At the plug end of a heater stem, in a 42 mm mouth, one insulating part holds the 208 V contacts down and keys the thermocouple. From the mouth's aluminium floor as zero, ceramic heads 10 mm across reach 4 mm at (±11, 0); on them stand 4 mm pins with 7.5 mm collars up to 6 mm, and unplugging pulls each pin with 40 N. Tubes of 8 mm pass at (0, 0) and (0, −12). At (0, 12) comes a 6 mm probe body with a 1 mm flat towards +Y, and an 8 mm spring round it pushes up at 6.2 mm with about 8 N. An earth pin with a 9 mm washer sits on the floor at (−10.5, −11.5). M4 holes, tapped 10 mm, are at (−10.5, 11.5) and (10.5, −11.5). It runs near 100 °C and is removed by hand tool; 200 a year.

PEEK insulates and keeps its strength at 100 °C, and at 200 a year it is cheaper sawn from bar and milled than moulded. The block is 41.7 mm across and 12 high.

Pockets of 10.4 mm, 6.2 deep, take the ceramic heads and pin collars with 0.2 mm to spare. The 5.8 mm above them holds the pins: 40 N on the collar makes about 1.3 MPa. The pins pass through 4.1 mm holes.

The probe's hole follows its flat with 0.05 mm of play, so the plug can't turn, and a pocket of 8.6 mm below seats the spring. An open notch 9.4 mm wide lets the earth pin bear on bare aluminium. Two M4 × 16 screws, sunk 4.2 mm, hold the block with 8.2 mm of thread.

CAD program (CadQuery, mm):

```python
"""Terminal block."""

import math

import cadquery as cq

CHUCK_RADII = range(12, 53, 5)
PURGE_AT = (0, 0)
VACUUM_AT = (0, -CHUCK_RADII[0])
LEAD_X = 11
MOUTH_D = 42
PASS_D = 8.6
INSULATOR_HEAD_D = 10
INSULATOR_HEAD_H = 4
PIN_D = 4
PIN_COLLAR_H = 2
EARTH_AT = (-10.5, -11.5)
FLAT_WASHER = (9, 4.3, 0.8)
BLOCK_D, BLOCK_H, BLOCK_FIT, BLOCK_PLAY = MOUTH_D - 0.3, 12, 0.05, 0.2  # fit and play a side
BLOCK_POCKET = INSULATOR_HEAD_H + PIN_COLLAR_H + BLOCK_PLAY
BOLTS = [(EARTH_AT[0], -EARTH_AT[1]), (-EARTH_AT[0], EARTH_AT[1])]
BOLT_CLEAR = 4.3
BOLT_SINK = (7.5, 4.2)
PROBE_AT = (0, 12)
PROBE_ROUND = 1
PROBE_BODY_D = 6
PROBE_FLAT = 1
LEADS = [(-LEAD_X, 0), (LEAD_X, 0)]
PORTS = [PURGE_AT, VACUUM_AT]


def probe_section(play=0):
    radius = PROBE_BODY_D / 2 + play
    beyond_flat = (
        cq.Workplane("XY")
        .box(2 * radius, 2 * radius, BLOCK_H, centered=(True, False, False))
        .translate((0, radius - PROBE_FLAT, 0))
    )
    return (
        cq.Workplane("XY")
        .circle(radius)
        .extrude(BLOCK_H)
        .cut(beyond_flat)
        .edges("|Z")
        .edges(">Y")
        .fillet(PROBE_ROUND + play)
    )


def earth_notch(play=0):
    """The earth pin bears on the mouth's bare aluminium floor."""
    width = FLAT_WASHER[0] + 2 * (BLOCK_PLAY - play)
    length = 0.5 * math.hypot(*EARTH_AT) + width
    angle = math.degrees(math.atan2(EARTH_AT[1], EARTH_AT[0]))
    return (
        cq.Workplane("XY")
        .center(1.25 * EARTH_AT[0], 1.25 * EARTH_AT[1])
        .slot2D(length, width, angle)
        .extrude(BLOCK_H)
    )


keyed, notch = probe_section(BLOCK_FIT), earth_notch()
lead_pockets = (
    cq.Workplane("XY")
    .pushPoints(LEADS)
    .circle(INSULATOR_HEAD_D / 2 + BLOCK_PLAY)
    .extrude(BLOCK_POCKET)
)
probe_pocket = cq.Workplane("XY").center(*PROBE_AT).circle(PASS_D / 2).extrude(BLOCK_POCKET)

block = (
    cq.Workplane("XY")
    .circle(BLOCK_D / 2)
    .pushPoints(PORTS)
    .circle(PASS_D / 2)
    .pushPoints(LEADS)
    .circle(PIN_D / 2 + BLOCK_FIT)
    .extrude(BLOCK_H)
    .cut(keyed.translate((*PROBE_AT, 0)))
    .cut(notch)
    .cut(lead_pockets)
    .cut(probe_pocket)
    .faces(">Z")
    .workplane(origin=(0, 0, BLOCK_H))
    .pushPoints(BOLTS)
    .cboreHole(BOLT_CLEAR, BOLT_SINK[0], BOLT_SINK[1])
)

result = block
```
